The upper corners of a robot's rear hatch need something to be screwed to, and there is only the chassis plate below. Let the origin lie on top of that plate, at the hatch's inner face, x pointing forward. The hatch leans forward by 3 degrees. Its M3 screw comes through 106 mm above the plate. The plate has two M4 threads at x = 25.7 and 39.7 mm, in line with that screw. To one side, 14 mm from this line, a battery's mounting ear begins at x = 37.7. When the robot docks, each support may have to take 5 N pushing forward. A hundred a year are needed, for dry rooms.

One bend is enough: a foot on the plate and an upright behind the hatch. The upright leans 3 degrees with the hatch, so the angle between them is 87 degrees and the screw pulls the two faces flat together.

The strip is 24 mm wide, which leaves 2 mm to the battery's ear. It is 3 mm thick because the M3 thread is cut straight into it, and 3 mm gives six turns without a nut. Bending is then no concern: 5 N at 106 mm bends the upright by 5 × 106³ / (3 × 210,000 × 54) = 0.18 mm. The foot can lift as far as its first screw, which adds 5 × 106² × 25.7 / (210,000 × 54) = 0.13 mm, so the top moves by 0.3 mm in all.

The upright goes on 10 mm above the screw, so the thread has metal all round. Two 4.5 mm holes in the foot give the M4 screws some play for lining up with the hatch. Mild steel is laser cut, bent at an inner radius of 3 mm, tapped, and powder coated with the M3 thread plugged.

The model, in FreeCAD:

```python
"""Shell stay, drawn in the robot's coordinates, midway between its two places at y = -85 and 85: the brief's origin lies at x = -247.7, y = 0, z = 70."""

import math
import FreeCAD as App
import Part
from FreeCAD import Vector

SHELL_BOTTOM = 35
SHELL_T, SHELL_DRAFT = 2.5, 3
SHELL_REAR = -252
CHASSIS_Z, CHASSIS_T = 64, 6
CHASSIS_TOP = CHASSIS_Z + CHASSIS_T
X = Vector(1, 0, 0)
Z = Vector(0, 0, 1)

SHELL_LEAN = math.tan(math.radians(SHELL_DRAFT))
REAR_SCREW_Z = 176


def shell_inset(z):
    return (z - SHELL_BOTTOM) * SHELL_LEAN


TAB_HALF_W = 12
STAY_T, STAY_SCREWS = 3, [(-222, 0), (-208, 0)]


def stay_x(z):
    return SHELL_REAR + shell_inset(z) + SHELL_T + 0.02


STAY_TOP, STAY_TOE = REAR_SCREW_Z + 10, -200


def fillet_corner(shape, x, z, radius):
    """Rounds the edge that runs along y through (x, z)."""
    corner = Vector(x, 0, z)
    edges = [e for e in shape.Edges if e.CenterOfMass.distanceToPoint(corner) < 0.01]
    return shape.makeFillet(radius, edges)


def make_shell_stay():
    low = CHASSIS_TOP + STAY_T
    corners = [(STAY_TOE, CHASSIS_TOP), (stay_x(CHASSIS_TOP), CHASSIS_TOP), (stay_x(STAY_TOP), STAY_TOP), (stay_x(STAY_TOP) + STAY_T, STAY_TOP),
               (stay_x(low) + STAY_T, low), (STAY_TOE, low)]
    points = [Vector(x, -TAB_HALF_W, z) for x, z in corners]
    profile = Part.Face(Part.makePolygon(points + points[:1]))
    stay = profile.extrude(Vector(0, 2 * TAB_HALF_W, 0))
    stay = fillet_corner(stay, stay_x(CHASSIS_TOP), CHASSIS_TOP, 2 * STAY_T)
    stay = fillet_corner(stay, stay_x(low) + STAY_T, low, STAY_T)

    # M3 thread, plain at its major diameter
    holes = [Part.makeCylinder(3 / 2, STAY_T + 1.5, Vector(stay_x(REAR_SCREW_Z) - 0.2, 0, REAR_SCREW_Z), X)]
    holes += [Part.makeCylinder(4.5 / 2, STAY_T + 2, Vector(x, y, CHASSIS_TOP - 1), Z) for x, y in STAY_SCREWS]
    return stay.cut(holes)


result = make_shell_stay()
Part.show(result)
```
